The inner end of a folding drone arm: it holds the arm's tube, turns on the frame's pivot and is locked by a lever. 4,800 a year. Datum: pivot axis at mid-height; x along the arm, y toward the latch, z up.

- Pivot: 8 mm vertical screw in two flanged bushes, 10 mm outside, with flanges 1 mm thick. The fork's gap is 56.6 mm.
- Tube: 45 mm outside, 41 inside, starting at x = 22, with a 6 mm vertical cross pin at x = 44.
- An 8 mm vertical latch pin at (33.5, 46); the lever's hook takes it between z = ±18. A 12 mm buffer presses beside it with 250 N.
- A 4 mm keeper pin at (75.6, 34), inside a catch 19.8 mm wide.
- Leads and a hose enter the tube from behind while the arm folds 128°.
- Loads: 320 N vertically at x = 682; 17 N m about the vertical.

The thrust bends the joint with 220 N m, so the tube needs a long grip: it is bonded from x = 22 to 101 and pinned. At x = 60, where the box ends, a sleeve 53.6 mm outside sees 200 N m and some 27 MPa.

Die-cast A380 gives the box, sleeve and lugs in one shot. One long stepped core forms the hollow; the tube's bore, the bush seats and the pin holes are then machined. Pockets in both flanks keep the walls even.

Two ears hold the latch pin from z = ±21 outward, leaving 3 mm beside the hook. The 17 N m becomes 370 N there. The keeper's boss is 16 mm high, to pass inside the catch.

Both sides are cut away behind the pivot, 30 mm high. Without these gaps the folding arm would pinch its leads against the casting.

The model, in CadQuery:

```python
"""Arm socket."""

import math
import cadquery as cq

TUBE_D, TUBE_WALL = 45, 2
TUBE_FROM = 22
TUBE_PIN = 44
DOWEL_HOLE = 5.97
SOCKET_HALF, SOCKET_SIDE, SOCKET_TAIL, SOCKET_BOX, SOCKET_END, SLEEVE_OD = 27, 29, -25, 60, 101, 53
TUBE_SEAT = TUBE_D + 0.1
LATCH_Y = 46
LATCH_X = 33.5
LATCH_PIN = 8
LATCH_HOLE = 7.97
EAR_R = 7.5
EAR_Z = 21
SOCKET_SEAT_D = 18
LEVER_T = 6
LEVER_IN = LATCH_Y + LATCH_PIN / 2
LEVER_KNEE = 62
LEVER_SLOPE = 26.5
CATCH_S = 18
KEEPER_PIN = 4
KEEPER_AT = (-2.5, -14)
BOTH = (1, -1)


def tan(degrees):
    return math.tan(math.radians(degrees))


def pin(x, d, length, draft=0):
    """A round boss or hole along x; d holds at the start, and narrows by the draft."""
    way = (math.copysign(1, length), 0, 0)
    if not draft:
        return cq.Solid.makeCylinder(d / 2, abs(length), cq.Vector(x, 0, 0), cq.Vector(*way))
    return cq.Solid.makeCone(d / 2, d / 2 - abs(length) * tan(draft), abs(length), cq.Vector(x, 0, 0), cq.Vector(*way))


def pad(x0, x1, z0, z1, radius, y, depth, draft):
    """Extrudes a rounded rectangle from y, along the y axis or against it; it narrows by the draft."""
    flat = cq.Sketch().rect(x1 - x0, abs(z1 - z0)).vertices().fillet(radius)
    return (
        cq.Workplane("XY")
        .placeSketch(flat)
        .extrude(abs(depth), taper=draft)
        .rotate((0, 0, 0), (1, 0, 0), -90 if depth > 0 else 90)
        .translate(((x0 + x1) / 2, y, (z0 + z1) / 2))
    )


TUBE_BORE = TUBE_D - 2 * TUBE_WALL
BUSH_D = 10
KEEPER_X = LEVER_KNEE + CATCH_S * math.cos(math.radians(LEVER_SLOPE)) + KEEPER_AT[0]
KEEPER_Y = LEVER_IN + LEVER_T - CATCH_S * math.sin(math.radians(LEVER_SLOPE)) + KEEPER_AT[1]


def lug(x, y, r, z0, z1, root=23):
    """Stands on the socket's side with a degree of draft, and ends round a pin along z."""
    spread, (low, high) = (y + r - root) * tan(1), sorted((z0, z1))
    side = (
        cq.Workplane("YZ")
        .polyline([(root, low - spread), (y + r + 1, low), (y + r + 1, high), (root, high + spread)])
        .close()
        .extrude(SOCKET_END)
    )
    return (
        cq.Workplane("XY", origin=(0, 0, low - 1))
        .moveTo(x - r, y)
        .lineTo(x - r - spread, root)
        .lineTo(x + r + spread, root)
        .lineTo(x + r, y)
        .threePointArc((x, y + r), (x - r, y))
        .close()
        .extrude(high - low + 2)
        .intersect(side)
    )


def socket_casting():
    """The moving half of the hinge: a ribbed box round the tube, with the latch's ears and the keeper's lug on +y."""
    top = SOCKET_HALF + 0.3
    end = SOCKET_BOX - 4
    socket = pad(SOCKET_TAIL, SOCKET_BOX, -top, top, 2, 0, SOCKET_SIDE, 1).union(
        pad(SOCKET_TAIL, SOCKET_BOX, -top, top, 2, 0, -SOCKET_SIDE, 1)
    )

    pockets = [(*x, *z) for x in ((-8, 9), (12, 30), (33, end)) for z in ((-23, -9), (-6, 6), (9, 23))]
    pockets += [(SOCKET_TAIL + 4, -11, s * 18.5, s * 23.5) for s in BOTH]
    for pocket in pockets:
        socket = socket.cut(pad(*pocket, 1.5, -SOCKET_SIDE, 19, 2))

    near, far = LATCH_X - EAR_R - 1, LATCH_X + EAR_R + 1
    cells = [
        (4, near - 2.5, 1.5, 15.5),
        (near, far, 1.5, EAR_Z - 0.6),
        (far + 2.5, end, 1.5, 15.5),
        (SOCKET_TAIL + 4, near - 2.5, 18.5, 23.5),
        (far + 2.5, end, 18.5, 23.5),
    ]
    for x0, x1, z0, z1 in cells:
        for s in BOTH:
            socket = socket.cut(pad(x0, x1, s * z0, s * z1, 1.5, SOCKET_SIDE, -19, 2))

    socket = socket.union(pin(SOCKET_TAIL + 2, SLEEVE_OD - 2, SOCKET_BOX - SOCKET_TAIL - 4))
    socket = socket.union(pin(SOCKET_BOX - 2, SLEEVE_OD + 0.6, SOCKET_END - SOCKET_BOX + 2, 0.5))
    for s in BOTH:
        socket = socket.union(lug(LATCH_X, LATCH_Y, EAR_R, s * EAR_Z, s * (SOCKET_HALF - 0.8)))
    socket = socket.union(lug(KEEPER_X, KEEPER_Y, 4.8, -8, 8))
    socket = socket.cut(pin(TUBE_FROM + 1, TUBE_BORE, SOCKET_TAIL - TUBE_FROM - 1, 1))
    for side, end in ((-1, -11), (1, 1)):   # the cables swing in these gaps as the arm folds
        socket = socket.cut(pad(SOCKET_TAIL - 5, end, -15, 15, 3, side * SOCKET_SIDE, -side * SOCKET_SIDE, 1.5))
    return socket


socket = socket_casting()
socket = socket.cut(pin(TUBE_FROM, TUBE_SEAT, SOCKET_END))
socket = socket.cut(
    cq.Solid.makeCone(TUBE_SEAT / 2, TUBE_SEAT / 2 + 0.5, 0.5, cq.Vector(SOCKET_END - 0.5, 0, 0), cq.Vector(1, 0, 0))
)
for x, y, d in (
    (0, 0, BUSH_D),
    (TUBE_PIN, 0, DOWEL_HOLE),
    (LATCH_X, LATCH_Y, LATCH_HOLE),
    (KEEPER_X, KEEPER_Y, KEEPER_PIN),
):
    socket = socket.cut(cq.Workplane("XY", origin=(x, y, -30)).circle(d / 2).extrude(60))
for side in BOTH:
    socket = socket.cut(
        cq.Workplane("XY", origin=(0, 0, side * SOCKET_HALF)).circle(SOCKET_SEAT_D / 2).extrude(side * 2)
    )

result = socket
```
